- Takes the drive from a servo's motor pinion and hands it to a smaller pinion on the same axis.
- Driven by 11 teeth, module 0.3, 20°, profile shift +0.4, at 9.0 mm centres. The driver is 1.5 mm long.
- Wanted reduction: about 4.5:1.
- Carries a hardened 12-tooth pinion: module 0.3, shift +0.4, its tips turned down to 3.525 mm over a length of 1.0 mm. The two must turn as one.
- A screw's surface stands 7.7 mm from the axis.
- Torque up to 0.11 N m, reversing, at about 5,250 rpm, in grease.
- Yearly need: 10,000.

Forty-nine teeth at module 0.3 give 4.45:1 and, with a shift of -0.4, fit the 9.0 mm centres. The tips reach 7.53 mm from the axis, 0.2 mm short of the screw.

The tooth load is about 15 N (0.11 N m / 7.35 mm), so a face of 1.0 mm is enough. A disc that thin could warp in case-hardening. It is cut instead from 42CrMo4 bar that is already hardened and tempered, then hobbed and ground flat.

The hole is drilled 3.2 mm, clear of the pinion's roots, and broached with twelve splines to 3.5 mm. The pinion's tips are 0.025 mm larger and grip there. The flanks have 0.01 mm of play, so this grip carries the torque first. If it slips, the flanks take all of it: 65 N at 1.68 mm radius on about 1.4 mm² is 45 MPa if all twelve share it.

The part in CadQuery (millimetres):

```python
"""First wheel."""

import math
import cadquery as cq


class Teeth:
    def __init__(self, module, count, shift, backlash, angle=20):
        self.module = module
        self.count = count
        self.shift = shift
        self.backlash = backlash
        self.angle = angle


FIRST_WHEEL = Teeth(0.3, 49, -0.4, 0.03)
FIRST_PINION = Teeth(0.3, 12, 0.4, 0.03)
FIRST_FACE = 1
FIRST_SPIGOT = 3.5
FLANK_PLAY = 0.01
ROOT_PLAY = 0.1


def tip_d(teeth):
    return teeth.module * (teeth.count + 2 + 2 * teeth.shift)


def root_d(teeth):
    return teeth.module * (teeth.count - 2.5 + 2 * teeth.shift)


def toothed(teeth, outside=None):
    """An involute outline with one tooth on +x; outside cuts the tips down."""
    angle = math.radians(teeth.angle)
    base = teeth.module * teeth.count / 2 * math.cos(angle)
    root, tip = root_d(teeth) / 2, (outside or tip_d(teeth)) / 2
    thickness = math.pi / 2 + 2 * teeth.shift * math.tan(angle) - teeth.backlash / teeth.module

    def flank_point(r, turn, side):
        roll = math.acos(min(base / r, 1))
        a = turn + side * (thickness / teeth.count + math.tan(angle) - angle - math.tan(roll) + roll)
        return (r * math.cos(a), r * math.sin(a))

    foot = root + teeth.module / 4
    start, pitch = max(base, foot), math.tau / teeth.count
    radii = [start + (tip - start) * (k / 4) ** 1.5 for k in range(5)]
    outline = cq.Workplane("XY").moveTo(*flank_point(foot, 0, -1))
    for turn in (k * pitch for k in range(teeth.count)):
        if foot < base:
            outline = outline.lineTo(*flank_point(base, turn, -1))
        outline = (
            outline.spline([flank_point(r, turn, -1) for r in radii])
            .threePointArc(flank_point(tip, turn, 0), flank_point(tip, turn, 1))
            .spline([flank_point(r, turn, 1) for r in reversed(radii)])
        )
        if foot < base:
            outline = outline.lineTo(*flank_point(foot, turn, 1))
        outline = outline.threePointArc(
            flank_point(root, turn + pitch / 2, 0), flank_point(foot, turn + pitch, -1)
        )
    return outline.close()


def hub_drill(mate):
    """The stock drill that clears a pinion's roots."""
    return round(20 * (root_d(mate) + ROOT_PLAY)) / 20


def hub_splines(mate, spigot_d):
    """What the broach cuts: the pinion's turned-down teeth, with play at the flanks."""
    broach = Teeth(mate.module, mate.count, mate.shift, mate.backlash - FLANK_PLAY, mate.angle)
    return toothed(broach, spigot_d)


teeth = FIRST_WHEEL
face = FIRST_FACE
mate = FIRST_PINION
spigot_d = FIRST_SPIGOT

result = (
    toothed(teeth)
    .extrude(face)
    .cut(cq.Workplane("XY").circle(hub_drill(mate) / 2).extrude(face))
    .cut(hub_splines(mate, spigot_d).extrude(face))
)
```
